Roof pane of a splash hood that swings up on an acid machine. Shut, it must keep fingers away from a moving arm under it and let the operator see in. Datum: x from the hood's middle, y back from the plinth's front, z up from the bench.

- It joins the inner face of the front pane, which leans back 25°, at y 92.5, z 273, and two side panes whose inner faces are at x ±74.
- The fixed wall is at y 205. A guard 48 mm wide stands 8 mm out from it, centred at x 0.
- The hood turns 90° about y 174, z 291 and must not touch wall, guard or arm. The arm is 32 mm wide, centred at x 0, and its top is at z 261 when raised.
- On each side a stop screw, head 8.5 mm, sits at y 179.6, z 273.9 and reaches in to x ±74. It is tightened from inside the hood with a hexagon key.
- No opening may pass a 12 mm finger.
- Acid splashes, room temperature.
- Sixty hoods a year, one roof each.

Clear PVC sheet resists the splashes and can be solvent-cemented to its neighbours. At 3 mm it is stiff enough for a pane held on three edges. It is routed flat, 148 x 109.9 mm, with no tooling of its own.

The front edge is bevelled by 25°, with the underside 1.4 mm longer than the top, so it lies against the leaning front pane over its full thickness. A square edge would touch that pane only along its top line. At the underside it would leave a gap of 3 x tan 25° = 1.4 mm, which solvent cement does not bridge. The bevel is sawn with the blade tilted.

The rear edge stops at y 201, 4 mm from the wall. A notch 56 mm wide and 8 mm deep runs round the guard with the same 4 mm gap. Both gaps are far too small for a finger, and since the rear edge moves down and forwards as the hood opens, they only grow. On its way down the notch's front edge sinks to z 262.9, which clears the raised arm by 1.9 mm.

The stop screws sit at the roof's own height, so each side has a slot 10 mm wide and 32 mm deep. It clears the 8.5 mm head and gives the key room to turn. At 10 mm it still stops a finger.

The part in CadQuery (millimetres):

```python
"""Etch hood top. The origin is the middle of its front upper edge, which lies at x 0, y 92.5, z 273 in the machine; the sheet goes down from there."""

import math
import cadquery as cq

WASTE_X = 71
ACID_X, ETCH_X = 264, 501  # middles of the two hoods of the main unit
WALL_Y = 205
SLOPE = 25  # deck fronts, hood fronts and visor lips lean back by this
DECK_NOSE_Y, DECK_NOSE_Z = -5, 57
PANE = 3
SIDE_PANE = 4
BUMPER_H = 3
HOODS = {"waste": (WASTE_X, 64), "acid": (ACID_X, 111), "etch": (ETCH_X, 78)}  # middle, half width
ETCH_PANE_L = 240
HOOD_REAR = 201
ROOF_GAP, KEY_WAY = 4, (32, 10)  # the etch hood's roof closes round the slot guard, so that no finger reaches the lift; notches pass the stop pins and their key
PIVOT_Y = 174
STOP_R = 18
STOP_ANGLE = -72
GUARD_W = 48
GUARD_T = 8
SIN, COS, TAN = (f(math.radians(SLOPE)) for f in (math.sin, math.cos, math.tan))


def deck_y(z, before=0):
    """Where the decks' sloped front, or a plane so far before it, crosses the height z."""
    return DECK_NOSE_Y + (z - DECK_NOSE_Z) * TAN - before / COS


def pane_top(length):
    """Height of the upper inner edge of a hood's front pane."""
    return DECK_NOSE_Z + length * COS - PANE * SIN


def pair(middle, pitch):
    return [(middle[0] + side * pitch / 2, middle[1]) for side in (-1, 1)]


HOOD_TOP_FRONT = deck_y(pane_top(ETCH_PANE_L), BUMPER_H)
STOP_AT = (STOP_R * math.cos(math.radians(STOP_ANGLE)), STOP_R * math.sin(math.radians(STOP_ANGLE)))

half, rear, pin_y = HOODS["etch"][1] - SIDE_PANE, HOOD_REAR - HOOD_TOP_FRONT, PIVOT_Y + STOP_AT[0] - HOOD_TOP_FRONT

guard = (
    cq.Workplane("XY")
    .box(GUARD_W + 2 * ROOF_GAP, 2 * (GUARD_T + ROOF_GAP), 4 * PANE)
    .edges("|Z")
    .fillet(ROOF_GAP)
    .translate((0, WALL_Y - HOOD_TOP_FRONT, 0))
)
left, right = (
    cq.selectors.NearestToPointSelector((x, y, -PANE / 2))
    for x, y in pair((0, pin_y + KEY_WAY[1] / 2), 2 * half)
)
roof = (
    cq.Workplane("XY")
    .moveTo(0, rear / 2)
    .rect(2 * half, rear)
    .extrude(-PANE)
    .pushPoints(pair((0, pin_y), 2 * half))
    .slot2D(2 * KEY_WAY[0], KEY_WAY[1])
    .cutBlind(-PANE)
    .cut(guard)
    .edges(left + right)
    .fillet(ROOF_GAP)
)

# bevels the front edge, so that it lies flat on the leaning front pane
bevel = (
    cq.Workplane("YZ")
    .polyline([(0, 0), (-PANE * TAN, -PANE), (0, -PANE)])
    .close()
    .extrude(half, both=True)
)

result = roof.union(bevel)
```
